Four syringes act as the hydraulic rams of a toy excavator, and each barrel needs a mount that lets it rock on a 2 mm pin; that makes 80,000 a year. The barrel is 14 mm outside and wears a silicone liner 16 mm long, which grips when its wall is squeezed to 1.25 mm. The pin crosses at right angles, 16 mm from the barrel's axis, and the mount has the space between two shoulders on it, 0.9 and 3.1 mm to one side of that axis; on the same side a bar's face lies 11.6 mm away. The ram pushes with 14 N along the barrel, and hands and parts are wet.

Barrel and squeezed liner measure 14 + 2 × 1.25 = 16.5 mm, which is the bore of a closed ring. A split clamp would need a screw; here the soft liner takes up the tolerance and gives the grip.

The push acts 16 mm from the pin, so 14 N tries to cock the ring on the barrel with 224 N mm. A length of 15 mm spreads that along the liner. With a 1.25 mm wall the ring is 19 mm across and clears the bar by 2.1 mm.

The ring runs out into a lug 2 mm thick, set off to one side to sit between the shoulders with 0.1 mm of play at each. Its 2.2 mm hole turns freely on the pin.

It is moulded in ABS and parted at half its length. The bore widens towards both ends, which releases it and helps the liner in.

CAD program (OpenSCAD, mm):

```openscad
// Collar. The barrel's axis is Z. The lug points along +X and lies toward -Y, on the side of the bar.

$fn = 96;
eps = 0.01;

FREE_HOLE = 2.2;  // in mouldings: a shaft turns in it, and a screw passes
DRAFT = 0.6;  // degrees
COLLAR_D = 19;
COLLAR_L = 15;
COLLAR_WALL = 1.25;
COLLAR_LEAD_IN = 0.4;
COLLAR_REACH = 16;  // from the barrel's axis to the pin
COLLAR_ROOT = 12;  // where the ring's flanks run into the lug, outside
COLLAR_THROAT = 10.5;  // and inside
LUG_T = 2;
LUG_END = 5;
LUG_CUT = 3;
LUG_R = 2;
EYE_HALF = 3;  // half the plunger's width at the cross hole
LUG_OFFSET = EYE_HALF - LUG_T / 2;  // lug and plunger bear on equal spacers

half = COLLAR_L / 2;
tip = COLLAR_REACH + LUG_END;
outer = LUG_T / 2 - LUG_OFFSET;
inner = -LUG_T / 2 - LUG_OFFSET;
bore_r = COLLAR_D / 2 - COLLAR_WALL;

function flared(deep, angle = DRAFT) = deep * tan(angle);

// The chamfer at the mouth of a hole, which runs from XY up.
module lead_in(d, deep) {
    translate([0, 0, -eps])
        cylinder(h = 2 * deep + eps, r1 = d / 2 + deep + eps, r2 = d / 2 - deep);
}

// A circle about the origin whose tangents run through the points upper and lower, to where they meet.
module teardrop(r, upper, lower) {
    a = atan2(upper.y, upper.x) + acos(r / norm(upper));
    b = atan2(lower.y, lower.x) - acos(r / norm(lower));
    middle = (a + b) / 2;
    reach = r / cos((a - b) / 2);
    polygon([
        for (i = [0 : $fn])
            let (t = a + (360 + b - a) * i / $fn)
            r * [cos(t), sin(t)],
        reach * [cos(middle), sin(middle)]
    ]);
}

module both_ends() {
    children();
    mirror([0, 0, 1]) children();
}

module ring() {
    both_ends()
        linear_extrude(half, scale = 1 - flared(half) / (COLLAR_D / 2))
            teardrop(COLLAR_D / 2, [COLLAR_ROOT, outer], [COLLAR_ROOT, inner]);
}

// The bore widens toward both ends; its throat stops short of the lug.
module bore() {
    h = half + eps;
    intersection() {
        both_ends()
            linear_extrude(h, scale = 1 + flared(h) / bore_r)
                teardrop(bore_r,
                         [COLLAR_THROAT, LUG_T / 4 - LUG_OFFSET],
                         [COLLAR_THROAT, -LUG_T / 4 - LUG_OFFSET]);
        rotate([90, 0, 0])
            linear_extrude(2 * COLLAR_D, center = true)
                polygon([
                    [-COLLAR_D, -h - 1],
                    [COLLAR_THROAT + flared(h + 1), -h - 1],
                    [COLLAR_THROAT, 0],
                    [COLLAR_THROAT + flared(h + 1), h + 1],
                    [-COLLAR_D, h + 1]
                ]);
    }
}

module lug() {
    cut_z = half - LUG_CUT * cos(DRAFT);
    cut_x = tip - flared(half) - LUG_CUT;
    h = half + 1;
    intersection() {
        // side view, with the corners cut and rounded
        rotate([90, 0, 0])
            linear_extrude(COLLAR_D, center = true)
                offset(r = LUG_R) offset(delta = -LUG_R)
                    polygon([
                        [0, -half],
                        [cut_x, -half],
                        [tip - flared(cut_z), -cut_z],
                        [tip, 0],
                        [tip - flared(cut_z), cut_z],
                        [cut_x, half],
                        [0, half]
                    ]);
        // end view, thinner toward both ends
        rotate([90, 0, 90])
            translate([0, 0, -1])
                linear_extrude(tip + 2)
                    polygon([
                        [outer, 0],
                        [outer - flared(h), h],
                        [inner + flared(h), h],
                        [inner, 0],
                        [inner + flared(h), -h],
                        [outer - flared(h), -h]
                    ]);
    }
}

module collar() {
    difference() {
        union() {
            ring();
            lug();
        }
        bore();
        both_ends()
            translate([0, 0, half])
                rotate([180, 0, 0])
                    lead_in(2 * bore_r + 2 * flared(half), COLLAR_LEAD_IN);
        translate([COLLAR_REACH, 0, 0])
            rotate([90, 0, 0])
                cylinder(h = COLLAR_D, d = FREE_HOLE, center = true);
    }
}

collar();
```
